- Job: show a person nearby whether a valve is open or shut. The part turns with the valve, 90° between the two positions and up to 4° past each.
- Datum: the top end of the upright shaft that carries it. The shaft is 8 mm, with two flats 6 mm apart over its top 4.5 mm and an M4 thread 8 mm deep in its end.
- It is seen through two opposite windows in a fixed shell. They are 17.3 mm wide at their foot, 11.7 mm below the datum, and 17.9 mm at the top. With the valve shut, the shaft's flats lie parallel to the line through both windows.
- Room: the shell narrows to 26.9 mm inside at 2.5 mm above the datum, and its roof is at 5.1 mm. At assembly a 27 mm opening is lowered over the part.
- It carries only its own weight, in a dry space behind a clear dome.
- Quantity: 4,000 a year.

Two positions a quarter turn apart call for two pairs of faces. I take a round cup 25 mm across and cut two flats on it, 20.5 mm apart at the foot. The round faces look through the windows when the valve is shut, the flat ones when it is open. The flats are only about 15 mm wide, so with the valve open strips of the round faces show beside them.

At 25 mm the cup passes the 27 mm opening with 1 mm a side.

It is moulded in red ABS with 1.8 mm walls and is open below. The round sides have 1° of draft and the flats 3°, so it leaves the tool in one straight pull.

A boss under the roof has a socket with two flats, 6.2 mm apart at its mouth. It fits the shaft in line with the windows, and an M4 screw through the roof holds it down.

Shape alone is a weak signal, since all four faces are red. They still need printed words or a second colour.

The model, in build123d:

```python
"""Indicator. Its two round faces look through the shell's windows while the valve is closed; its two flat ones, while it is open.

Drawn closed, with the windows along x. z points up the shaft's axis; the datum, the shaft's top end, is at z = 136.2."""

from math import cos, radians, sin, tan
from build123d import *

CUT, KEEP = Mode.SUBTRACT, Mode.INTERSECT
DRAFT = 1.5
FLAG_D, FLAG_W, FLAG_Z, FLAG_TOP, FLAG_WALL = 25, 20.5, 122, 138, 1.8  # FLAG_W: across the two faces for open
CAM_SHAFT_D = 8
CAM_FLATS = 6
CAM_FLATS_H = 4


def polar(r, angle, at=(0, 0)):
    return at[0] + r * cos(radians(angle)), at[1] + r * sin(radians(angle))


def slope(angle):
    return tan(radians(angle))


def upright(at=(0, 0), angle=0, z=0):
    return Plane((*at, z), x_dir=polar(1, angle), z_dir=polar(1, angle - 90))


def rod(d, z0, z1, *places, mode=Mode.ADD, draft=0):
    """A cylinder along z at each place; with draft, d holds at z1 and grows toward z0."""
    ends = [d / 2 + abs(z1 - z0) * slope(draft), d / 2][::1 if z1 > z0 else -1]
    with Locations(*[(*p, (z0 + z1) / 2) for p in places or [(0, 0)]]):
        Cone(*ends, abs(z1 - z0), mode=mode) if draft else Cylinder(d / 2, abs(z1 - z0), mode=mode)


def spin(points, at=(0, 0), mode=Mode.ADD, rounds=()):
    """Revolves an outline of (r, z) about an upright axis; rounds: (corner's number, radius)."""
    with BuildSketch(upright(at)) as outline:
        Polygon(*points, align=None)
        for corner, radius in rounds:
            fillet(outline.vertices().sort_by_distance((*points[corner], 0))[0], radius)
    revolve(outline.sketch, Axis((*at, 0), (0, 0, 1)), mode=mode)


def drafted(sketch, z0, z1, angle=DRAFT, mode=Mode.ADD):
    """Extrudes a sketch up or down from z0, where it is full size, to z1."""
    block = extrude(sketch, abs(z1 - z0), (0, 0, 1), taper=angle, mode=Mode.PRIVATE)
    add(Pos(0, 0, z0) * (block if z1 > z0 else block.mirror(Plane.XY)), mode=mode)


CAM_SHAFT_TOP = FLAG_TOP - FLAG_WALL


def cup(d, z0, z1, edge, mode=Mode.ADD):
    """A solid thimble with 1 degree of draft, d across at its foot."""
    spin([(0, z0), (d / 2, z0), (d / 2 - (z1 - z0) * slope(1), z1), (0, z1)], mode=mode, rounds=[(2, edge)])


def flag_body(inset, edge):
    cup(FLAG_D - 2 * inset, FLAG_Z, FLAG_TOP - inset, edge)
    with BuildSketch(upright(angle=90, z=FLAG_Z)) as flats:
        Trapezoid(FLAG_W - 2 * inset, FLAG_TOP - FLAG_Z + 1, 87, align=(Align.CENTER, Align.MIN))
    extrude(flats.sketch, FLAG_D, both=True, mode=KEEP)


def flag_room():
    with BuildPart() as room:
        flag_body(FLAG_WALL, 1.5)
        rod(CAM_SHAFT_D + 3, CAM_SHAFT_TOP, CAM_SHAFT_TOP - CAM_FLATS_H, mode=CUT, draft=1)
        with BuildSketch(mode=Mode.PRIVATE) as seat:
            Circle(CAM_SHAFT_D / 2 + 0.1)
            Rectangle(10, CAM_FLATS + 0.2, mode=KEEP)
        drafted(seat.sketch, CAM_SHAFT_TOP - CAM_FLATS_H, CAM_SHAFT_TOP, 0.8)
        rod(4.3, CAM_SHAFT_TOP, FLAG_TOP, draft=1)
    return room.part


room = flag_room()
with BuildPart() as flag:
    flag_body(0, 3.3)
    add(room, mode=CUT)

result = flag.part
```
